This is the shelf for the electronics in a survey drone's fuselage. Measure x aft from the rear face of the front frame; the rear frame starts at x 189. Both frames are 3 mm thick and can be slotted on the centreline. Two 8 mm carbon tubes run between them at y ±17, and the shelf may rest on their tops. The body leaves 60 mm each side of the middle.

On top go:
- a power board, 84 x 84, on M3 standoffs at 74 x 74 round x 51, screwed from below; two 5 mm leads drop from it at x 84, y ±7
- an autopilot on four 10 mm gel pads, at ±27 and ±15 from x 145
- two regulators, 45 x 20, stuck down at x 133, y ±38

All that weighs about 0.25 kg and sees 4 g. It can get damp in there.

At 4 g the load is only 10 N, and the two tubes hold the shelf up along its whole length. A flat sheet is enough: 3 mm plywood, laser-cut and varnished against damp.

It is 189 mm long between the frames and 104 wide, which takes the regulators out to y 48 and stays clear of the body. A tab 16 wide and 3 long at each end enters a slot in the frame and is bonded there.

Four 3.4 mm holes take the board's screws. The middle window, 70 x 26, lets the two leads drop straight down from the board. Two windows of 54 x 18 beside it and one of 36 x 18 under the autopilot save weight; that last one stays clear of all four gel pads.

The part in CadQuery (millimetres):

```python
"""Avionics deck. x runs aft from the drone's nose: the front frame's rear face, x 0 in the text, is at x 559 here. z is 0 on the shelf's underside."""

import cadquery as cq

PLY = 3
WING_FRAME_X = 556
REAR_FRAME_X = 748
DECK_HALF = 52
NARROW_TAB = 16
BOARD_X = 610
BOARD_HOLES = [(x, y) for x in (-37, 37) for y in (-37, 37)]
AUTOPILOT_X = 704


def plan(at, size, radius):
    """A rounded rectangle about (x, y)."""
    return cq.Workplane("XY").center(*at).rect(*size).extrude(PLY).edges("|Z").fillet(radius)


front, back = WING_FRAME_X + PLY, REAR_FRAME_X
outline = [(front - PLY, NARROW_TAB / 2), (front, NARROW_TAB / 2), (front, DECK_HALF), (back, DECK_HALF), (back, NARROW_TAB / 2), (back + PLY, NARROW_TAB / 2)]
windows = [((BOARD_X, y), (54, 18), 6) for y in (-35, 35)] + [((BOARD_X + 6, 0), (70, 26), 6), ((AUTOPILOT_X, 0), (36, 18), 6)]

plate = (
    cq.Workplane("XY")
    .polyline([(x, -y) for x, y in outline] + outline[::-1])
    .close()
    .extrude(PLY)
)
for at, size, radius in windows:
    plate = plate.cut(plan(at, size, radius))

result = (
    plate.pushPoints([(BOARD_X + x, y) for x, y in BOARD_HOLES])
    .circle(3.4 / 2)
    .cutBlind(PLY)
)
```
